A hinged lid covers a mower's keypad and display. It carries the badge's colour. One per machine, 30,000 a year.

All sizes are from the hinge axis, x to the tail, z up. The hinge pin is 3 mm across and 60 mm long, and lies in two fixed ears 25 mm to each side of the middle. The lid continues the mower's top surface, which lies 6 to 7 mm above the axis in the middle and falls to about 5 mm below it at the lid's sides and tail. Its field starts 9 mm ahead of the axis, ends 116.5 mm behind it, and is 185 mm wide. Two magnets in the shell, at x 98.5 and y ±53 with their tops at z 3.4, hold it shut on steel washers of 7 x 0.5 mm. A stop button, 71 mm wide, starts at x 101 and doesn't follow the lid, which moves 5 mm with the shell.

It opens past upright by hand. Someone will force it or trip over it while it is open. Sun and rain.

Being forced open is the hard case. With a 116 mm lever, a firm hinge would break itself or the ears. So the lid has two claws that snap onto the pin. Their mouth is 2.68 mm wide for the 3 mm pin; they let go when forced and clip on again. The claws stand just inside the ears, which keeps the lid central. Two small ribs beyond the pin's ends stop it from walking out.

I mould it in coloured ASA for the sun, 2.4 mm thick. Ribs and washer seats draw straight down. The claws have an undercut of 0.16 mm a side, and a plain core would not let them spring: it also holds their outer faces, whose 2° taper frees only 0.02 mm in the 0.7 mm of lift that brings the lips to the widest part of the bore. So the steel in each claw's bore and mouth must be a blade that rises 7 mm with the ejectors. The claws then stand clear of the core, and the lid is pulled off the blades. The mould needs no slides. The gate is on a side edge, hidden in the seam.

The washers are glued onto low round seats, each with a pip for the washer's hole. The washers' undersides lie level with the magnets' tops, so the magnets also set the shut position. At the tail a notch 88 mm wide goes round the stop button. It leaves about 6 mm ahead of the button, more than the 5 mm of movement.

CAD program (CadQuery, mm):

```python
"""Keypad lid, drawn in the mower's axes: x to the tail, z up from the ground. The hinge axis lies at x -52.5, z 226."""

import math
import cadquery as cq

SKIN = 2.4
DECK_Z = 221
DECK = [(-375, 146), (-342, 160), (-312, 173), (-268, 189), (-227, 200), (-187, 208.5), (-143, 215), (-98, 218.7), (-45, 220.6), (20, DECK_Z), (80, DECK_Z), (145, DECK_Z)]  # (x, z)
CROWN = [(-300, 171), (-262, 191), (-235, 203), (-190, 218), (-146, 225.5), (-101, 230), (-61, 232), (0, 233), (40, 233), (80, 233)]  # top of the raised panel
BULGE = [
    ((-292, 0), (-280, 0, 5)), ((-286, 21), (-276, 15, 5)), ((-262, 35), (-257, 25, 5)), ((-227, 52), (-225, 42, 6)), ((-187, 69), (-187, 52, 10)),
    ((-146, 81), (-146, 57, 11)), ((-100, 88), (-100, 60, 11)), ((-48, 90), (-48, 61, 12)), ((-22, 85), (-22, 61, 12)), ((2, 77), (2, 61, 12)),
    ((26, 76), (26, 61, 12)), ((48, 75.5), (44, 61, 12)), ((59, 71), (52, 59, 12)), ((62.5, 58), (54, 50, 12)), ((62.5, 30), (54, 27, 12)), ((62.5, 0), (54, 0, 12)),
]
PANEL = [(93, 85.5, 14), (-6, 85.5, 50), (-36, 101, 50), (-150, 96, 330), (-268, 39, 160), (-315, 23, 9)]  # black top panel
PANEL_RIM = 7
KEYPAD_LID = [(64, 110, 0), (-34, 110, 0), (-61.5, 59, 2)]
KEYPAD_LID_END = 64
STOP_NOTCH = (42.5, 44)  # from this x to the tail, and its half width
PIVOT_BACK = 9
HINGE = (KEYPAD_LID[-1][0] + PIVOT_BACK, 226)  # (x, z)
LID_WIDTH = 185.2  # over a small flat at each widest corner, where the gate is cut off
LID_CATCH = (46, 53, 229.4)  # top of the magnets that hold the lid shut
KEEPER = (3.2, 7, 0.5)
PIN_D = 3
PIN_L = 60
CLAW_Y = 23.1


def slope(degrees):
    return math.tan(math.radians(degrees))


def both(half):
    """A whole outline, or a whole list of places, from its +y half."""
    return [*half, *((x, -y, r) for x, y, r in reversed(half))]


def oblong(length, width, radius=0, x=0, y=0):
    return [(x + i * length / 2, y + j * width / 2, radius) for i, j in ((1, 1), (-1, 1), (-1, -1), (1, -1))]


def outline(corners, z=0, grow=0):
    """The wire through these corners at height z, moved outward by grow."""
    points, turns = [cq.Vector(x, y, z) for x, y, _ in corners], []
    for k, (_, _, r) in enumerate(corners):
        come = (points[k] - points[k - 1]).normalized()
        go = (points[(k + 1) % len(points)] - points[k]).normalized()
        bend = math.atan2(come.cross(go).z, come.dot(go))
        tip = points[k] + (come + go).cross(cq.Vector(0, 0, 1)) * (grow / (1 + come.dot(go)))
        radius = max(r + grow * math.copysign(1, bend), 0.3) if r else 0
        reach = radius * math.tan(abs(bend) / 2)
        middle = tip + (go - come).normalized() * (radius * (1 / math.cos(bend / 2) - 1))
        turns.append((tip - come * reach, middle, tip + go * reach))
    edges = []
    for (start, middle, end), following in zip(turns, turns[1:] + turns[:1]):
        if (end - start).Length > 1e-6:
            edges.append(cq.Edge.makeThreePointArc(start, middle, end))
        if (following[0] - end).Length > 1e-6:
            edges.append(cq.Edge.makeLine(end, following[0]))
    return cq.Wire.assembleEdges(edges)


def prism(corners, z0, z1, grow=0, draft=0):
    """The outline from z0 to z1; with draft it narrows on its way."""
    ends = [outline(corners, z0, grow), outline(corners, z1, grow - abs(z1 - z0) * slope(draft))]
    return cq.Workplane(obj=cq.Solid.makeLoft(ends, True))


def height_of(profile, x):
    (x0, z0), (x1, z1) = next(pair for pair in zip(profile, profile[1:]) if pair[1][0] >= x)
    return z0 + (z1 - z0) * (x - x0) / (x1 - x0)


def below(profile, depth):
    """All that lies depth under a side profile."""
    top = []
    for k, (x, z) in enumerate(profile):
        (x0, z0), (x1, z1) = profile[max(k - 1, 0)], profile[min(k + 1, len(profile) - 1)]
        length = math.hypot(x1 - x0, z1 - z0)
        top.append((x - depth * (z0 - z1) / length, z - depth * (x1 - x0) / length))
    return cq.Workplane("XZ").spline(top).lineTo(top[-1][0], 0).lineTo(top[0][0], 0).close().extrude(220, both=True)


def sunk(rows, depth):
    """Rows of points up a surface, moved inward by depth."""
    out = []
    for k, row in enumerate(rows):
        before, after, moved = rows[max(k - 1, 0)], rows[min(k + 1, len(rows) - 1)], []
        for i, point in enumerate(row):
            if 0 < k < len(rows) - 1:
                along = (after[i] - point).normalized() + (point - before[i]).normalized()
            else:
                along = cq.Vector(0, 1 if k == 0 else -1, 0)
            moved.append(point - (row[1] - row[0]).cross(along).normalized() * depth)
        out.append(moved)
    return out


def ringed(rows, pace):
    """A solid lofted through rings, each a fair curve through one point of every row and of its mirror image."""
    steps = [0.0]
    for a, b in zip(pace, pace[1:]):
        steps.append(steps[-1] + (b - a).Length)
    halves = []
    for points in zip(*rows):
        speeds = [cq.Vector(0, points[1].y / steps[1], 0), cq.Vector(0, -points[-2].y / (steps[-1] - steps[-2]), 0)]
        halves.append(cq.Edge.makeSpline(list(points), speeds, parameters=steps, scale=False))
    sides = [halves, [half.mirror("XZ") for half in halves]]
    faces = [cq.Face.makeRuledSurface(a, b) for side in sides for a, b in zip(side, side[1:])]
    faces += [cq.Face.makeFromWires(cq.Wire.assembleEdges([side[k] for side in sides])) for k in (0, -1)]
    return cq.Workplane(obj=cq.Solid.makeSolid(cq.Shell.makeShell(faces)))


def bulge(depth=0):
    """The raised panel that holds the lids."""
    surface = [
        [cq.Vector(*foot, height_of(DECK, foot[0])), cq.Vector(x, y, height_of(DECK, x) + rise)]
        for foot, (x, y, rise) in BULGE
    ]
    rows = []
    for foot, edge in sunk(surface, depth):
        low, high = foot - (edge - foot) * 0.3, edge + (edge - foot) * 0.3
        rows.append([cq.Vector(low.x, low.y, 150), low, high, cq.Vector(high.x, high.y, 260)])
    return ringed(rows, [cq.Vector(*foot, 0) for foot, _ in BULGE]).intersect(below(CROWN, depth))


def roof(depth=0):
    """The deck with its raised panel."""
    return below(DECK, depth).union(bulge(depth))


def lid_field():
    """The room over the lid."""
    inside_rim = [(KEYPAD_LID_END + PANEL_RIM, PANEL[0][1], 18), *PANEL[1:-1], (*PANEL[-1][:2], 0)]
    ends = [(x + 10 if x == KEYPAD_LID_END else x, y, r) for x, y, r in KEYPAD_LID]
    return prism(both(inside_rim), 245, 190, 0.2 - PANEL_RIM, 1).intersect(prism(both(ends), 244, 191, 0.2, 1))


cut = prism(oblong(60, 2 * STOP_NOTCH[1], 2, STOP_NOTCH[0] + 30), 215, 240, 0, -1)

(x, z), mouth = HINGE, PIN_D / 2 - 0.16
claw = [(2.9, 9), (-2.9, 9), (-2.5, -2.8), (2.5, -2.8)]
throat = [(mouth, 0), (-mouth, 0), (-mouth, -1.2), (-1.8, -2.9), (1.8, -2.9), (mouth, -1.2)]

room = roof(SKIN)
for side in (1, -1):
    room = room.cut(cq.Workplane("XZ", origin=(x, side * CLAW_Y, z)).polyline(claw).close().extrude(1, both=True))
    room = room.cut(prism(oblong(5, 1.5, 0, x, side * (PIN_L / 2 + 1.2)), z - 1.5, z + 9, 0, -0.6))  # keep the pin from walking out
for u, v, top in both([LID_CATCH]):
    keeper = [(0, top + 0.1), (1.5, top + 0.1), (1.5, top + KEEPER[2]), (3.3, top + KEEPER[2]), (3.5, 240), (0, 240)]
    room = room.cut(cq.Workplane("XZ", origin=(u, v, 0)).polyline(keeper).close().revolve(360, (0, 0, 0), (0, 1, 0)))

hinge = cq.Workplane("XZ", origin=(x, 0, z))
result = (
    roof()
    .intersect(lid_field())
    .intersect(cq.Workplane("XY", origin=(0, 0, 190)).rect(500, LID_WIDTH).extrude(55))
    .cut(cut)
    .cut(room)
    .cut(hinge.circle(PIN_D / 2).extrude(CLAW_Y + 2, both=True))
    .cut(cq.Workplane("XZ", origin=(x, 0, z)).polyline(throat).close().extrude(CLAW_Y + 2, both=True))
)
```
